We have an operator's desk on a single post, and it needs a foot; 20 a year. The post is a 50 mm square tube with a 2 mm wall, closed at its lower end only by this foot, to which it is welded upright in the middle. The cables leave the post through a hole in its back, 60 mm up. Post and foot are washed and coated together. The foot is held to concrete by M10 anchors. Someone may lean on the desk with 300 N, 1,400 mm above the floor. The foot must not get in the way of shoes, so stay within 300 mm square.

Leaning on the desk tips it with 300 × 1.4 = 420 Nm. I place four anchors on a 210 mm square. Tipping about the edge of a 270 mm plate, the far pair has 240 mm of lever and pulls 1,750 N, which is little for M10.

On the other side the floor pushes back as hard at the plate's edge, 110 mm from the post's face: 193 Nm. Over the whole 270 mm of a plate 10 mm thick that is a mean of 43 MPa, but the bending gathers at the post, which is only 50 mm wide. If a strip of that width took it all, the stress would be 231 MPa, still under the 235 MPa at which S235 yields. The plate on either side takes its share, so S235 plate is enough and the desk stands firm. It is laser-cut, with 12 mm anchor holes and corners of 25 mm radius for the sake of shoes.

Under the post I cut a 40 mm hole. Without it the wash before coating would stand in the tube up to the cable hole. The plate is powder-coated with the post.

The model, in CadQuery:

```python
"""Pedestal base."""

import cadquery as cq

PEDESTAL_FOOT = (270, 10)

result = (
    cq.Workplane("XY")
    .rect(PEDESTAL_FOOT[0], PEDESTAL_FOOT[0])
    .extrude(PEDESTAL_FOOT[1])
    .edges("|Z")
    .fillet(25)
    .cut(cq.Workplane("XY").circle(40 / 2).extrude(PEDESTAL_FOOT[1]))
    .cut(
        cq.Workplane("XY")
        .rect(PEDESTAL_FOOT[0] - 60, PEDESTAL_FOOT[0] - 60, forConstruction=True)
        .vertices()
        .circle(12 / 2)
        .extrude(PEDESTAL_FOOT[1])
    )  # anchor holes
)
```
